A steel tube bracket, 127 wide, 63.5 high, wall 3.18, outside corners R4.8, lies on top of a moving column and sticks out to the rear. Two M8 screws hold it, 84 apart and 14 in from the column's rear edge. The arm's foot begins 29 in from that edge.

A cable plug 41 across runs into the tube between the screws, its axis 45 above the column's top. The tube has to be packed up so that the plug clears its roof. Inside, the screws need something that spreads their clamp over the tube's floor. Make one part do both jobs.

The bracket carries a drag chain, about 50 N, hanging 66 behind the screws. It must also earth the column through this joint, so the painted tube and column are left bare at their seats. 400 a year, indoors.

The plug sets the thickness. It occupies 24.5 to 65.5 above the column. With one spacer below the tube and one on its floor, the lower must be over 5.2 for the roof to clear, and the two together under 21.3 for the plug to pass above them. Flat bar of 9.525 does both: 4.3 stays free above the plug and 2.3 below.

The bar is 25.4 wide, which fits the 29 between column edge and foot. It is sawn to 117, because the tube's floor is flat over 117.5 between its inner radii. The clamp then reaches from wall to wall.

Two 9 mm holes, 84 apart, are all the machining. It is S235, blackened and not painted, since paint would break the earth path.

The part in CadQuery (millimetres):

```python
"""Bracket spacer, drawn on z = 0 about its own middle, with its length along y. BRACKET_SCREW_X is counted from the column's axis, 127 in from its rear edge."""

import cadquery as cq

BRACKET_W = 127
SPACER_W, SPACER_T, BRACKET_SCREW_X, BRACKET_SCREW_Y = 25.4, 9.525, -113, 42
CLEAR = {3: 3.4, 4: 4.5, 5: 5.5, 6: 6.6, 8: 9, 10: 11, 12: 13.5, 14: 15.5, 16: 17.5, 20: 22}

BRACKET_SCREWS = [(BRACKET_SCREW_X, k * BRACKET_SCREW_Y) for k in (-1, 1)]
bracket_spacer_holes = [(0, y) for x, y in BRACKET_SCREWS]

result = (
    cq.Workplane("XY")
    .rect(SPACER_W, BRACKET_W - 10)
    .pushPoints(bracket_spacer_holes)
    .circle(CLEAR[8] / 2)
    .extrude(SPACER_T)
)
```
